Where a servo's lead leaves the case, it gets bent and tugged. This part has to guard the wires against the wall's edge and keep a pull away from the solder joints.

The lead is a flat ribbon of three wires, each 1.35 mm thick, at 1.36 mm pitch. Measure from the wall's outer face, on the ribbon's centre line. The wall reaches 1.3 mm inward. Its opening is 5.8 mm wide and 2.7 mm high, split along the case's seam, so the two halves close over the part. A circuit board begins 2.65 mm inward.

Outside, the part may stand out by 5 mm at most. The ribbon is threaded through before soldering. Make 30,000 a year.

Because the opening closes from two sides, the case itself can do the gripping. The body is 5.8 × 3.0 mm in an opening 2.7 mm high. Less the 1.36 mm slot, there is 1.64 mm of rubber, so the 0.3 mm squeezes it by 18% onto the ribbon.

A flange on each side of the wall, 7.2 mm wide and 1 mm thick, stops the grommet from sliding in or out. They stand 1.4 mm apart, 0.1 mm more than the wall. The inner one ends 2.4 mm inward, short of the board.

Outside, the sleeve runs on to 4.3 mm, so the wires bend over rubber and not at the wall, and it stays within the 5 mm.

The slot is 4.1 × 1.36 mm, just enough to thread the ribbon. EPDM stays elastic under lasting squeeze. The grommet is compression moulded, with a loose core for the slot.

The model, in FreeCAD:

```python
"""Grommet. Its origin lies on the outer face of the end wall."""

import FreeCAD as App
import Part
from FreeCAD import Vector

COVER_RIM = 1.3
END_PLAY = 0.1
GROMMET_W, GROMMET_H, GROMMET_R, GROMMET_OUT = 5.8, 3.0, 0.5, 4.3
GROMMET_FLANGE_W, GROMMET_FLANGE_H, GROMMET_FLANGE_T, GROMMET_SLOT = 7.2, 4.0, 1.0, (4.1, 1.36)

inner = -COVER_RIM - END_PLAY - GROMMET_FLANGE_T
blocks = []
for start, length, w, h in ((inner, GROMMET_OUT - inner, GROMMET_W, GROMMET_H),
                            (inner, GROMMET_FLANGE_T, GROMMET_FLANGE_W, GROMMET_H),
                            (0, GROMMET_FLANGE_T, GROMMET_FLANGE_W, GROMMET_FLANGE_H)):
    block = Part.makeBox(w, length, h, Vector(-w / 2, start, -h / 2))
    corners = [e for e in block.Edges if e.BoundBox.YLength > length / 2]
    blocks.append(block.makeFillet(GROMMET_R, corners))
grommet = blocks[0].multiFuse(blocks[1:]).removeSplitter()

slot_w, slot_h = GROMMET_SLOT
r = slot_h / 2
x = slot_w / 2 - r
y = -GROMMET_OUT
slot = Part.Wire([
    Part.LineSegment(Vector(-x, y, -r), Vector(x, y, -r)).toShape(),
    Part.Arc(Vector(x, y, -r), Vector(x + r, y, 0), Vector(x, y, r)).toShape(),
    Part.LineSegment(Vector(x, y, r), Vector(-x, y, r)).toShape(),
    Part.Arc(Vector(-x, y, r), Vector(-x - r, y, 0), Vector(-x, y, -r)).toShape(),
])
grommet = grommet.cut(Part.Face(slot).extrude(Vector(0, 2 * GROMMET_OUT, 0)))

result = grommet.removeSplitter()
Part.show(result)
```
